This ring carries four bus bars that join a servo motor's coils. Measure rearward from the stator core's rear face.

- Support: twelve insulator cheeks, radius 59.3 to 61, tops at 14, each with a notch 3 wide and 1.5 deep, at 15° and every 30°.
- Bars: 1 mm copper, 3.5 high between taller forks that open rearward. Radii and arcs: 45 (11° to 229°), 48.6 (86° to 259°), 52.2 (-18° to 138°), 55.8 (-78° to 198°). They must not creep round.
- Coil ends, 1.18 mm, cross the ring radially at every cheek, clear of the bars they do not join.
- Power leads, 3 mm, leave at 60°, 90° and 120°; their pull must not reach the solder.
- Room: rotor up to 5 behind the core, inside radius 50; a bearing hub of radius 37.

Up to 340 V between bars. Soldering and varnish baking follow. 6,000 a year.

Soldering beside the plastic and baking the varnish call for a heat-resistant material, so the ring is moulded in PPS with 40 % glass.

Four grooves, 5.5 mm deep and 1.2 mm wide at the floor, hold the bars 2 mm below the walls. Coil ends can then lie across the walls without touching the bars beneath. The walls are about 2.2 mm thick at the top, so the surface path between bars is 2 + 2.2 + 2 = 6.2 mm, and 4.2 mm where a fork stands beside the next bar. Small stops at the ends of each bar keep it from creeping round.

A 1.5 mm flange reaches radius 61.5 and rests on the cheeks. The grooved body hangs inside them, toward the rotor, and stays 3.2 mm clear of it. Three keys, 2.8 mm wide, enter the cheek notches and both centre and clock the ring.

Beside each power lead stand two posts, 4 mm high and 3 mm apart. The lead is tied between them.

The part in CadQuery (millimetres):

```python
"""Connection ring. Its flange rests on the cheeks at z = 0, which is 14 behind the core's rear face; +z points forward, to the rotor."""

import math
import cadquery as cq

TEETH, FIRST_TOOTH = 12, 15
SHOE_X = 61
WIRE_D = 1.18
RING_R, RING_FLANGE, RING_FLOOR, RING_WALL, RING_DEPTH = 61.5, 1.5, 1.8, 2, 5.5
RING_KEY_W, RING_KEY_H, CLIP_POST = 2.8, 1.3, (3, 2, 4)
BAR_T, BAR_H, BAR_PITCH, BAR_PLAY = 1, 3.5, 3.6, 0.2  # the bars lie 2 below the walls between them
BAR_R = {name: 45 + k * BAR_PITCH for k, name in enumerate(("U", "V", "W", "star"))}
FORK_W = 6
TAPS = {"U": (0, 7), "V": (3, 8), "W": (-1, 4), "star": (-3, -2, 1, 2, 5, 6)}  # the coils that end on each bar
LEAD_ANGLE, LEAD_D, LEAD_CORE = {"U": 60, "V": 90, "W": 120}, 3, 2  # where the power leads leave the bars


def lean(depth, angle):
    """How far a drafted wall moves over its depth."""
    return abs(depth) * math.tan(math.radians(angle))


def tooth_angle(k):
    return FIRST_TOOTH + k * 360 / TEETH


def forks(name):
    """Angle, slot and depth of the slot's floor, for each fork of a bar."""
    leads = [(LEAD_ANGLE[name], LEAD_CORE + 0.1, RING_DEPTH + (LEAD_D - LEAD_CORE) / 2)] if name in LEAD_ANGLE else []
    return sorted([(tooth_angle(k), WIRE_D + 0.05, RING_DEPTH) for k in TAPS[name]] + leads)


def bar_angle(name, length):
    return math.degrees(length / BAR_R[name])


def bar_arc(name):
    """It ends with its first and its last fork."""
    half = bar_angle(name, FORK_W / 2)
    return forks(name)[0][0] - half, forks(name)[-1][0] + half


top, half, slope = -RING_FLANGE, (BAR_T + BAR_PLAY) / 2, lean(RING_DEPTH, 1)
floor = top + RING_DEPTH
inner, outer, front = BAR_R["U"] - half - RING_WALL, BAR_R["star"] + half + RING_WALL, floor + RING_FLOOR
grooves = [p for r in BAR_R.values() for p in ((r - half - slope, top), (r - half, floor), (r + half, floor), (r + half + slope, top))]

ring = (
    cq.Workplane("XZ")
    .polyline([(inner, top), *grooves, (RING_R, top), (RING_R, 0), (outer + slope, 0), (outer, front), (inner + slope, front)])
    .close()
    .revolve(360, (0, 0, 0), (0, 1, 0))
)
ring = ring.faces(">Z").edges("%CIRCLE").fillet(1)
ring = ring.edges("%CIRCLE").filter(lambda e: abs(e.radius() - outer - slope) < 1e-3).fillet(0.4)

# a stop at each end of each bar
for name, r in BAR_R.items():
    stop = cq.Workplane("XY", origin=(r, 0, floor)).rect(BAR_PITCH / 2, 1.6).extrude(-BAR_H, taper=1)
    for end, side in zip(bar_arc(name), (-1, 1)):
        ring = ring.union(stop.rotate((0, 0, 0), (0, 0, 1), end + side * bar_angle(name, 1.1)))

# three keys in the notches of the cheeks centre and clock it
keys = (
    cq.Workplane("XY")
    .polarArray((outer + SHOE_X - 1) / 2, FIRST_TOOTH, 360, 3)
    .rect(SHOE_X - outer + 0.6, RING_KEY_W)
    .extrude(RING_KEY_H, taper=2)
)
ring = ring.union(keys)

# each power lead is tied between two posts, which take its pull off the fork
post = (
    cq.Workplane("XY")
    .placeSketch(cq.Sketch().rect(*CLIP_POST[:2]).vertices().fillet(0.5))
    .extrude(-CLIP_POST[2], taper=1)
)
for angle in LEAD_ANGLE.values():
    for side in (1, -1):
        placed = post.translate((RING_R - 2, side * (LEAD_D + CLIP_POST[1]) / 2, top))
        ring = ring.union(placed.rotate((0, 0, 0), (0, 0, 1), angle))

result = ring
```
